- Closes the hole through which a grub screw is reached in the hub of a tap's lever. Two hubs per tap, so 40,000 a year.
- The hole is 6 mm across and goes through a curved metal wall about 3.5 mm thick, at the back of the hub.
- Behind the wall is a hollow. The screw's outer end lies about 10 mm below the hub's surface.
- It goes in by thumb and stays in through wiping and splashes. A householder can pick it out to change the valve, and put it back.
- No load but its own grip.

A plug that holds itself and still comes out by hand wants to be soft, so I mould it in grey EPDM, which stands up to water and cleaners.

It is 6.4 mm across, 0.4 mm more than the hole, so it grips all round. At 5 mm it is longer than the wall is thick: the inner end stands in the hollow, swells back to full size and resists being drawn out. It also stops well short of the screw.

Solid rubber of this size would be stiff to push in. A hollow 4 mm deep from the inner end leaves a skirt about 1.2 mm thick that folds inward, and a 1 mm face that closes the hole. The hollow tapers slightly to leave the mould. Both ends have 0.5 mm radii; the inner one helps the plug find the hole.

The model, in OpenSCAD:

```openscad
// Hub plug.

$fn = 96;

PLUG_D = 6;
PLUG_OVER = 0.4;
PLUG_L = 5;
FILLET = 0.5;

eps = 0.01;

module plug() {
    r = (PLUG_D + PLUG_OVER) / 2;
    rotate_extrude()
        intersection() {
            offset(r = FILLET)
                offset(delta = -FILLET)
                    translate([-r, -PLUG_L])
                        square([2 * r, PLUG_L]);
            translate([0, -PLUG_L - 1])
                square([r + 1, PLUG_L + 2]);
        }
}

// hollow, so that its skirt gives
module hollow() {
    rotate_extrude()
        polygon([
            [0, -PLUG_L - eps],
            [PLUG_D / 3, -PLUG_L - eps],
            [PLUG_D / 3, -PLUG_L],
            [PLUG_D / 3 - 0.2, -1],
            [0, -1],
        ]);
}

difference() {
    plug();
    hollow();
}
```
